- Pivot for a visor that a child lifts by hand on a toy robot's head. It also covers the visor's foot, which reaches 7 mm from the axis.
- Datum: the outer face of the head's side, on the pivot axis; outward is plus.
- Head: the wall runs from 0 to −2 mm. Its front and rear halves meet on the axis and leave an opening 4.7 mm high and 3.7 mm fore and aft. There is free space behind.
- Visor arm: from +0.6 to +3.8 mm. Its bore is 7.15 mm, straight up to +2.4 and flared beyond.
- A 5.5 × 1 mm O-ring in the straight bore must brake the visor at any angle.
- The visor turns 92°; this part stands still.
- A child may pull outward with 90 N.
- 120,000 a year.

The part has to stay in the head, carry the visor and brake it, so it is one stem with a disc on its end. The head's halves close round a flat neck of 4.6 × 3.6 mm, which also stops it turning. Behind the wall a 7 mm flange, 1.6 thick, holds it without screw or glue. At 90 N the neck, less its slot, sees 90 / (2.8 × 3.6) = 9 MPa, which is easy for ABS.

The 7 mm stem carries the visor. Its groove has a 5.6 mm floor, which leaves 0.78 mm for the 1 mm cord: a squeeze of 22 %. The groove lies between +1.05 and +2.35, inside the straight bore.

The 21 mm disc hides the visor's foot and stands 0.4 mm clear of it. A 1.8 mm slot cores the thick stem. The mould parts along the stem, so neck and groove need no slides.

CAD program (CadQuery, mm):

```python
"""Ear cap. Its origin lies on the pivot axis in the disc's inner face, at +4.2 from the brief's datum, and X points outward. EAR_FACE and EAR_CAP_X are measured from the middle of the head. The halves of the head close round its neck, and its O-ring brakes the visor."""

import math
import cadquery as cq

WALL = 2
DRAFT = 1
PLAY = 0.15
EAR_FACE = 30.6
EAR_CAP, EAR_CAP_X = 21, (34.8, 38.2)
EAR_STEM, EAR_NECK = 7, (4.6, 3.6)
O_RING, O_RING_AT = (5.5, 1), -2.5  # bore and cord, and place on the stem


def tan(degrees):
    return math.tan(math.radians(degrees))


def half_round(d, x0, x1):
    """The upper half of a round of diameter d, laid along X in the parting."""
    return (
        cq.Workplane("YZ", origin=(x0, 0, 0))
        .moveTo(d / 2, 0)
        .threePointArc((0, d / 2), (-d / 2, 0))
        .close()
        .extrude(x1 - x0)
    )


thick, neck, foot = EAR_CAP_X[1] - EAR_CAP_X[0], EAR_FACE + 0.2 - EAR_CAP_X[0], EAR_FACE - WALL - PLAY - EAR_CAP_X[0]
groove = [O_RING_AT + s * 0.65 * O_RING[1] for s in (-1, 1)]

# The upper half of the disc, its inner face drafted from the parting
profile = (
    cq.Sketch()
    .polygon([
        (-1, 0), (-1, EAR_CAP / 2), (thick - 0.9, EAR_CAP / 2), (thick - 0.6, 6.5),
        (thick, 6), (thick + 0.2, 1.5), (thick + 0.2, 0), (-1, 0),
    ])
    .vertices(">XY")
    .fillet(1.2)
)
disc = cq.Workplane("XY").placeSketch(profile).revolve(180, (0, 0, 0), (1, 0, 0))
inner = (
    cq.Workplane("XZ")
    .polyline([(-2, -1), (-tan(DRAFT), -1), (12 * tan(DRAFT), 12), (-2, 12)])
    .close()
    .extrude(20, both=True)
)

# The slot through the stem widens away from the parting
slot = (
    cq.Workplane("XY")
    .placeSketch(cq.Sketch().rect(5, 1.8).vertices().fillet(0.8))
    .extrude(5, taper=-DRAFT)
    .translate((-3.3, 0, 0))
)
ring = (
    cq.Workplane("YZ", origin=(groove[0], 0, 0))
    .circle((EAR_STEM + 1) / 2)
    .circle((O_RING[0] + 0.1) / 2)
    .extrude(groove[1] - groove[0])
)

half = (
    disc.cut(inner)
    .union(half_round(EAR_STEM, neck, 1))
    .union(half_round(EAR_STEM, foot - 1.6, foot))
    .union(
        cq.Workplane("XY", origin=(foot, 0, 0))
        .box(neck - foot, EAR_NECK[0], EAR_NECK[1] / 2, centered=(False, True, False))
    )
    .cut(slot)
    .cut(ring)
)
cap = half.union(half.mirror("XY"), clean=False)

result = cap
```
